We need the long members that run fore and aft along each side of a camera crane's roof platform. Measure everything from the front end. Three cross members meet the inner side, centred at 240, 1,100 and 1,860 mm. On the outer side, a front foot plate lies along the first 320 mm, and three smaller feet are centred at 450, 1,100 and 1,740 mm. The feet and cross members are aluminium and join permanently to flat faces; the foot plates reach 17 mm above the member's middle, except over the first 10 mm, where the front one stands higher. Each of the first two cross members can press down with 2.5 kN under braking. The rear end faces the weather and gets a push-in plug. It lives outdoors on a car roof. Eight a year.

The two loaded cross members, at 240 and 1,100 mm, land where there is a foot on the other side. So the rail hardly bends along its length; it passes load across and ties the feet together. But the load enters at the inner wall and leaves at the outer one, so the top and bottom walls must carry it across in bending. With a 3.175 mm wall, each would take 1,250 N over the 34.9 mm between the middles of the upright walls, which makes 1,250 x 34.9 / 2 = 21,800 N mm at its edges. If some 120 mm of the rail's length shared that, the stress would be 21,800 / (120 x 3.175² / 6) = 108 MPa. Beside a weld, 6061-T6 yields at about 115 MPa, so that wall would leave almost nothing in hand under braking.

The rail is therefore a stock square tube, 38.1 mm with a 6.35 mm wall, in 6061-T6, which welds to the aluminium feet. Even if only 75 mm of length shares the load, the stress is (1,250 x 31.75 / 2) / (75 x 6.35² / 6) = 39 MPa, about a third of that yield. The thick wall leaves a bore of 25.4 mm, and a rear plug of that size is asked of the plug's designer. Square beats round here: the feet and cross members butt on flat faces and need no coping. The height of 38.1 puts the rail's top 19 mm above the middle. The flat face ends at 17 mm, level with the foot plates, and the weld along their top edge fills the 2 mm rounded corner above it.

It is sawn square at both ends, 1,890 mm long, which carries it 30 mm past the middle of the last cross member. It has no drilled holes. After welding, the whole platform is powder-coated.

CAD program (CadQuery, mm):

```python
"""Side rail. A piece that is only sawn."""

import cadquery as cq

T6 = 6.35
RAIL = 38.1
RAIL_Y = (-620, 1270)

length = RAIL_Y[1] - RAIL_Y[0]
wall = T6  # thick, as its top and bottom walls bend between cross rail and foot
r = 2

result = (
    cq.Workplane("XY")
    .rect(RAIL, RAIL)
    .extrude(length)
    .edges("|Z")
    .fillet(r)
    .cut(cq.Workplane("XY").rect(RAIL - 2 * wall, RAIL - 2 * wall).extrude(length))
)
```
